A camera gimbal's yoke is a cross tube with an arm reaching forward at each end. At each corner two plates, 32 mm apart, sandwich the clamps that join the tubes. Please design that plate, for either corner and either face; 2,400 a year.

Both tubes are 25 mm in diameter and lie in one plane. Put the datum where their axes cross, with x along the cross tube toward the yoke's middle and y along the arm. The cross tube ends at x = 14 and has clamps at x = 23 and 38, with bosses at y = ±15.5. The arm passes straight through, with clamps at y = ±16 and bosses at x = ±15.5. Every boss has a 4.4 mm locating collar, up to 1.3 mm high, which must not reach the plate's far face. An M3 button-head screw, its head 5.7 mm across, goes through the plate into each boss.

The arm carries 20 N, 127 mm ahead of the cross tube. Both tubes must slide when the clamps are loosened.

One plate has to serve left and right, top and bottom. Its hole pattern is therefore symmetrical about the cross tube's axis, and turning the plate over gives the other hand.

Eight 4.7 mm holes take the collars. The outline is the smallest plain rectangle that keeps about 4 mm from screw centre to edge, 61.5 x 40 mm with 4 mm corners. Sheet of 1.5 mm clears the 1.3 mm collars, so the screws clamp the plate itself.

The 20 N on the arm makes 2.5 N m. It passes from the arm's clamps to the cross tube's through both plates, and the nearest screws of the two tubes are only 7.5 mm apart. Two windows, 23 x 30 and 19 x 22 mm, lighten the plate over the tubes. The 6.5 mm web between them stays. It is laser-cut 6061-T6, anodised.

The model, in CadQuery:

```python
"""Yoke corner plate, drawn from z = 0. On the yoke its inner face lies 16 mm from the tubes' axes."""

from math import cos, radians, sin
import cadquery as cq

PLATE = 1.5
EDGE = 4  # screw centre to a plate's edge
ARM_D = 25
BAR_D = 22
CLAMPS = {"Arm": (ARM_D, 31), "Bar": (BAR_D, 29)}
COLLAR_HOLE = 4.7
SIDE = CLAMPS["Arm"][1] / 2 + EDGE  # half width of a plate over an arm clamp
ACROSS, ALONG = -90, 0  # a clamp's tube runs along the plate's x, or along its y
YOKE_BAR_CLAMPS, YOKE_ARM_CLAMPS = (23, 38), (-16, 16)


def clamp_screws(clamps):
    """Screw centres of clamps given as (kind, x, y, turn): for each, the one on its -x side and then the one on its +x side."""
    return [
        (x + side * CLAMPS[kind][1] / 2 * cos(radians(turn)), y + side * CLAMPS[kind][1] / 2 * sin(radians(turn)))
        for kind, x, y, turn in clamps
        for side in (-1, 1)
    ]


def rounded(x, y, width, height, radius):
    return cq.Workplane("XY").center(x, y).rect(width, height).extrude(PLATE).edges("|Z").fillet(radius)


YOKE = [("Arm", x, 0, ACROSS) for x in YOKE_BAR_CLAMPS] + [("Arm", 0, y, ALONG) for y in YOKE_ARM_CLAMPS]

front, rear, inner = YOKE_ARM_CLAMPS[0] - EDGE, YOKE_ARM_CLAMPS[1] + EDGE, YOKE_BAR_CLAMPS[1] + EDGE

result = (
    rounded((inner - SIDE) / 2, (front + rear) / 2, inner + SIDE, rear - front, EDGE)
    .cut(rounded(0, 0, 23, 30, 5))
    .cut(rounded(27.5, 0, 19, 22, 5))
    .faces(">Z")
    .workplane(origin=(0, 0, 0))
    .pushPoints(clamp_screws(YOKE))
    .hole(COLLAR_HOLE)
)
```
